- Hinge for a wheel arm under an indoor robot. The arm rocks 3.6° each way, all day, in dust.
- Measured from the arm's middle along the hinge line: two fixed bars, each 15 mm thick with a reamed 12 mm hole, have their inner faces at ±31.8 mm and outer faces at ±46.8 mm.
- Between them the arm turns on two bronze bushes, from 15 to 30 mm either side of the middle. Their bore is 11.97 mm once pressed in.
- Worst radial load: 880 N, shared by the two bushes, when someone pushes the robot from the side.
- It must not wander out, yet a technician must be able to draw it out endways with hand tools.
- 200 a year.

The bushes set the diameter: I grind the pin to 11.91 mm, which leaves 0.06 mm to run in the 11.97 mm bores. One size over the whole length lets it slide through bars and bushes from either end, and lets it be ground in one pass.

Each bush passes 440 N to the pin, about 17 mm from the middle of the nearest bar. That bends it with 7.4 N m, and 7,400 / 166 mm³ = 45 MPa is little for C45 steel, so it needs no hardening for strength.

A head at one end would mean turning it from thicker bar. Instead each end has a groove, 9 mm in diameter and 1.15 mm wide, for a snap-on clip. The grooves start at ±47.2 mm, 0.4 mm outside the bars, where the pin carries no bending. The pin is 102 mm long, with 0.5 mm chamfers to lead it in, and blackened against rust.

CAD program (CadQuery, mm):

```python
"""Pivot pin."""

import cadquery as cq

PIVOT_D = 12
PIN_L = 100
CLIP_D = 9
CLIP_T = 1.1
BUSH_FLANGE = (20, 1.5)
ARM_W = 60
BAR = (124, 15, 35)
BAR_Y = ARM_W / 2 + BUSH_FLANGE[1] + 0.3 + BAR[1] / 2
LEAD_IN = 0.5
CLIP_Y = BAR_Y + BAR[1] / 2 + 0.4
PIN_FIT = PIVOT_D - 0.09  # the bushes close by 0.03 as they are pressed in


def pin_profile():
    r, end, groove = PIN_FIT / 2, PIN_L / 2 + 1, CLIP_Y + CLIP_T + 0.05
    half = [(r, CLIP_Y), (CLIP_D / 2, CLIP_Y), (CLIP_D / 2, groove), (r, groove), (r, end - LEAD_IN), (r - LEAD_IN, end), (0, end)]
    return [(r, -z) for r, z in half[::-1]] + half


profile = pin_profile()

result = cq.Workplane("XZ").polyline(profile).close().revolve(360, (0, 0, 0), (0, 1, 0))
```
